A sheet cover closes the back of a robot's beam. Near each upper corner it needs a fixing point on the column beside it, and this bracket provides that. Measure from the corner where the column's face meets the cover's inner face.

- Column: two M4 threads, 13 mm from the cover and 10 mm apart in height.
- Cover: one M4 screw from outside, 13 mm from the column and midway in height between the other two. No one can hold a nut behind it.
- Room: 25 mm along either face, 30 mm in height.
- Someone may pull at the cover with 100 N.
- The same bracket must fit left and right; 800 a year.

Two faces at right angles call for a piece of standard angle. I take 20 x 20 x 4 mm in mild steel, sawn 22 mm long, drilled and zinc plated. A bent sheet bracket would need a pressed-in nut; here the 4 mm leg takes the cover's M4 thread directly, with more than five turns.

The other leg has two 4.5 mm clearance holes, 10 mm apart, so the bracket can't turn when the cover's screw is tightened, and it can be shifted a little to meet the cover.

A 100 N pull at the cover's screw acts 9 mm from the other leg: 900 / (22 x 4² / 6) = 15 MPa, which is nothing for this steel.

All holes are symmetrical about mid-height. Turned over, the bracket fits the other side, and there is only one piece to stock.

The model, in CadQuery:

```python
"""Cover bracket."""

import cadquery as cq

CLEARANCE = {3: 3.4, 4: 4.5, 5: 5.5, 6: 6.6}
BRACKET = 20
BRACKET_T = 4
BRACKET_L = 22
BRACKET_HOLE = 13
BRACKET_PITCH = 10


def make_cover_bracket():
    bracket = (
        cq.Workplane("XY")
        .polyline([
            (0, 0),
            (BRACKET, 0),
            (BRACKET, BRACKET_T),
            (BRACKET_T, BRACKET_T),
            (BRACKET_T, BRACKET),
            (0, BRACKET),
        ])
        .close()
        .extrude(BRACKET_L / 2, both=True)
    )
    front_hole = (
        cq.Workplane("XZ")
        .center(BRACKET_HOLE, 0)
        .circle(4 / 2)
        .extrude(-BRACKET_T)
    )
    side_holes = (
        cq.Workplane("YZ")
        .pushPoints([(BRACKET_HOLE, -BRACKET_PITCH / 2), (BRACKET_HOLE, BRACKET_PITCH / 2)])
        .circle(CLEARANCE[4] / 2)
        .extrude(BRACKET_T)
    )
    return bracket.cut(front_hole).cut(side_holes)


result = make_cover_bracket()
```
